- Job: catches a hanging steel pin when a robot arm overruns its turning range, and passes the blow into the turning frame's iron casting.
- Datum: the pin's pivot, a horizontal 25 mm screw square to the casting's upright face.
- The pin is 50 mm in diameter. It reaches 40 mm above the pivot and 180 mm below, and its middle line is 25.5 mm off the casting's face.
- It must swing freely to 38° each way and be held there.
- The casting offers a machined pad 232 mm wide, from 63 mm below the pivot to 27 mm above it.
- A post passes 108 mm below the pivot and must stay clear.
- Worst load: 107 kN, square to the leaning pin, about 117 mm from the pivot.
- Painted machine, indoors. Yearly need: 150.

The pin needs a firm support on each side of its pivot, or the pivot screw would take the blow. An hourglass slot gives this. Its flanks slope at 38° and pass 25 mm from the pivot, so the leaning pin lies on one flank below and on the opposite one above.

The profile is flat, so it is plasma cut from S355 plate, then drilled and reamed. At 40 mm thick it reaches past the pin's middle line, 25.5 mm out, and touches the pin at its full width. A bridge over the slot, 15 mm thick, joins both halves in one piece.

Plasma can leave a flank 1 mm out of place. With a bore of 25.03 mm the pin has only 0.07 mm of play on its pivot screw, and would land on one flank and on the screw, which would then take much of the blow. The pin's designer is therefore asked to open its bore to 27 mm. That gives it 1 mm each way, so it settles on both flanks. The slot has room for this: even 1 mm higher, the pin's top clears the bridge.

The load turns the seat with 107 × 0.117 = 12.5 kN m. Two 25 mm dowels, 124 mm apart, resist that with 101 kN each, upward on one and downward on the other; the direct load adds 107 × sin 38° / 2 = 33 kN upward on each. The pin also forces the halves apart. It bears 51 mm below the pivot and 37 mm above, measured along the pin, so it presses the lower flank with 107 × (117 + 37) / (51 + 37) = 187 kN. Of that, 147 kN points sideways, and the bridge is too slender to hold it back. The dowel behind that flank so takes √(134² + 147²) = 199 kN, or 405 MPa in shear. A hardened dowel bears more than twice that. Their holes keep about 11 mm of metal to the slot. Two M16 screws at 96 mm either side only hold the plate against the pad.

The part in FreeCAD (millimetres):

```python
"""Stop seat. Drawn about the pin's pivot. At each end of its swing the pin lies against two flanks, one above the pivot and one below."""

import math
import FreeCAD as App
import Part
from FreeCAD import Vector

REAM = 0.03  # a hardened dowel is driven into a hole so much under its size, and slides in one so much over
SCREWS = {3: (0.5, 3.4, 5.5, 2.5), 4: (0.7, 4.5, 7, 3), 5: (0.8, 5.5, 8.5, 4), 6: (1, 6.6, 10, 5), 8: (1.25, 9, 13, 6), 10: (1.5, 11, 16, 8),
          12: (1.75, 13.5, 18, 10), 16: (2, 17.5, 24, 14), 20: (2.5, 22, 30, 17), 24: (3, 25, 36, 19)}


def grid(us, vs):
    return [(u, v) for u in us for v in vs]


def both(value):
    return (-value, value)


def rounded(*corners):
    """A polygon, anticlockwise, through corners (u, v) or (u, v, radius)."""
    points, ends = [Vector(c[0], c[1], 0) for c in corners], []
    for k, corner in enumerate(corners):
        here, radius = points[k], corner[2] if len(corner) > 2 else 0
        back, on = (points[k - 1] - here).normalize(), (points[(k + 1) % len(points)] - here).normalize()
        half = back.getAngle(on) / 2
        leg = radius / math.tan(half)
        middle = here + (back + on).normalize() * (radius / math.sin(half) - radius) if radius else None
        ends.append((here + back * leg, middle, here + on * leg))
    edges = []
    for (start, middle, end), following in zip(ends, ends[1:] + ends[:1]):
        if middle is not None:
            edges.append(Part.Arc(start, middle, end).toShape())
        if (end - following[0]).Length > 1e-6:
            edges.append(Part.LineSegment(end, following[0]).toShape())
    return Part.Face(Part.Wire(edges))


def plate(outline, thickness):
    """Sheet or plate, lying on z = 0."""
    return outline.extrude(Vector(0, 0, thickness))


def drilled(solid, depth, diameter, at):
    return solid.cut([Part.makeCylinder(diameter / 2, depth + 2, Vector(u, v, -1)) for u, v in at])


STOP_PIN = 50
STOP_SWING = 38
STOP_DOWEL = 25
STOP_SEAT = 116
STOP_SEAT_T = 40
STOP_DOWELS, STOP_SCREWS = grid(both(62), (0,)), grid(both(96), (0,))  # about the pivot

waist, slope, low, high = STOP_PIN / 2 / math.cos(math.radians(STOP_SWING)), math.tan(math.radians(STOP_SWING)), 26, 24
half = [(waist, 0, 2), (waist + low * slope, -low, 3), (STOP_SEAT, -low, 8), (STOP_SEAT, 24, 8), (50, 64, 20)]
slot = [(waist + high * slope, high, 4), (20, 49, 10)]
right = slot[::-1] + half

part = plate(rounded(*right, *[(-u, v, r) for u, v, r in right[::-1]]), STOP_SEAT_T)
part = drilled(part, STOP_SEAT_T, SCREWS[16][1], STOP_SCREWS)
part = drilled(part, STOP_SEAT_T, STOP_DOWEL + REAM, STOP_DOWELS)

result = part
Part.show(result)
```
